This part joins two crossed linear axes. Below is a carriage with a flat top, 80 mm in x and 96 mm in y, and M5 threads at (±9, ±30) mm from its centre, our datum. Above lies the second axis, a beam along y, 40 mm wide and centred; its middle pair of feet is held by M5 screws at (±31.5, 0). Its other feet, at y = ±240 mm, ride on side rails, which carry its weight and keep it from tipping. The part also carries two pillars for a drag chain's end, with M4 threads at (-110, -85) and (-110, -63), and the end of a 45 mm wide chain strip with an M4 screw at (-74, 54). Nothing may stand up under the beam. The drive pulls with 265 N at most. Indoors, 20 a year.

All the interfaces lie in two parallel planes, so one flat plate serves them. It is laser-cut from 6 mm 6061 and drilled in a jig.

A square of about 84 mm rests on the carriage. One wing reaches out to x = -121 mm under the chain pillars, and another to y = 66 mm under the strip. The whole outline fits in 163 x 164 mm, with 4 mm corner radii.

The four carriage screws are countersunk, because the upper beam lies on them. They share the 265 N pull, 66 N each, which their clamping easily holds. The feet's M5 screws and the strip's M4 screw go into threads in the plate, so no nuts are needed where the carriage blocks access. At 6 mm the M5 threads have over seven turns. The pillar holes are plain, for screws from below.

CAD program (build123d, mm):

```python
"""Saddle plate."""

from collections import namedtuple
from build123d import *

PITCH = {3: 0.5, 4: 0.7, 5: 0.8, 6: 1, 8: 1.25, 12: 1.5, 20: 1.5}
TAP_DRILL = {3: 2.5, 4: 3.3, 5: 4.2, 6: 5, 8: 6.8, 12: 10.5, 20: 18.5}
CLEAR = {3: 3.4, 4: 4.5, 5: 5.5, 6: 6.6, 8: 9}
COUNTERSINK = {4: 9, 5: 11.2, 6: 13.4}  # ISO 10642
MODULE_W = 40
CARRIAGE_L = 80
FOOT_HOLE_Y = 11.5
PLATE_T, PLATE_R = 6, 4
LINK_W = 48
CHAIN_Y = -74
Y_CHAIN_X = -74
CHAIN_SCREW_AT = 23
CHAIN_SCREW_Y = 11
STRIP_W = 45
X_CHAIN_MOVING = -133
Y_STRIP_SCREW = 54
Holes = namedtuple("Holes", "plane points d depth tap sink bore ream", defaults=(False, 0, None, False))
UP = (0, 0, 1)
EAST = (1, 0, 0)
NORTH = (0, 1, 0)


def facing(normal, x=0, y=0, z=0):
    """The face through (x, y, z) that looks along normal; its own x is the piece's x, or y on a face across x."""
    return Plane((x, y, z), x_dir=NORTH if normal[0] else EAST, z_dir=normal)


def grid(dx, dy, x=0, y=0):
    return [(x + i * dx / 2, y + j * dy / 2) for i, j in ((-1, -1), (1, -1), (1, 1), (-1, 1))]


def pair_x(half, x=0, y=0):
    return [(x - half, y), (x + half, y)]


def pair_y(half, x=0, y=0):
    return [(x, y - half), (x, y + half)]


def clear(plane, points, size, depth):
    return Holes(plane, points, CLEAR[size], depth)


def sunk(plane, points, size, depth):
    return Holes(plane, points, CLEAR[size], depth, sink=COUNTERSINK[size])


def tapped(plane, points, size, depth):
    return Holes(plane, points, size, depth, tap="through")


def tap_drill_depth(size, depth):
    return depth + 3 * PITCH[size]


CARRIAGE_SCREWS = grid(18, 60)
FOOT_SCREWS = pair_x(MODULE_W / 2 + FOOT_HOLE_Y)
X_STANDOFFS = pair_y(CHAIN_SCREW_Y, X_CHAIN_MOVING + CHAIN_SCREW_AT, CHAIN_Y)
PLATE_TOP = facing(UP, z=PLATE_T)
SADDLE_HOLES = [sunk(PLATE_TOP, CARRIAGE_SCREWS, 5, PLATE_T), tapped(PLATE_TOP, FOOT_SCREWS, 5, PLATE_T),
                tapped(PLATE_TOP, [(Y_CHAIN_X, Y_STRIP_SCREW)], 4, PLATE_T), clear(PLATE_TOP, X_STANDOFFS, 4, PLATE_T)]


def cut_holes(*patterns):
    """Drills, taps, countersinks and counterbores the part that is being built."""
    for h in patterns:
        steps = [(h.d, h.depth)] + [h.bore] * bool(h.bore)
        if h.tap == "blind":
            steps.append((TAP_DRILL[h.d], tap_drill_depth(h.d, h.depth)))
        with Locations(*[h.plane.location * Pos(x, y) for x, y in h.points]):
            for d, depth in steps:
                Cylinder(d / 2, depth, align=HANGING, mode=Mode.SUBTRACT)
            if h.sink:
                Cone(h.d / 2, h.sink / 2, (h.sink - h.d) / 2, align=HANGING, mode=Mode.SUBTRACT)


HANGING = (Align.CENTER, Align.CENTER, Align.MAX)


def rounded_outline(corners, radius):
    with BuildSketch() as outline:
        Polygon(*corners, align=None)
        fillet(outline.vertices(), radius)
    return outline.sketch


def saddle_outline():
    """Covers the X carriage, with one wing for the X chain's moving end and one for the Y chain's strip."""
    half, chain, strip_edge = CARRIAGE_L / 2 + 2, X_CHAIN_MOVING + 12, Y_CHAIN_X - STRIP_W / 2
    return rounded_outline([(half, -half), (half, half), (strip_edge + STRIP_W, half), (strip_edge + STRIP_W, Y_STRIP_SCREW + 12),
                            (strip_edge, Y_STRIP_SCREW + 12), (strip_edge, -half + 16), (chain, -half), (chain, CHAIN_Y - LINK_W / 2),
                            (strip_edge, CHAIN_Y - LINK_W / 2), (Y_CHAIN_X, -half)], PLATE_R)


outline = saddle_outline()
thickness = PLATE_T
holes = SADDLE_HOLES

with BuildPart() as part:
    extrude(outline, thickness)
    cut_holes(*holes)

result = part.part
```
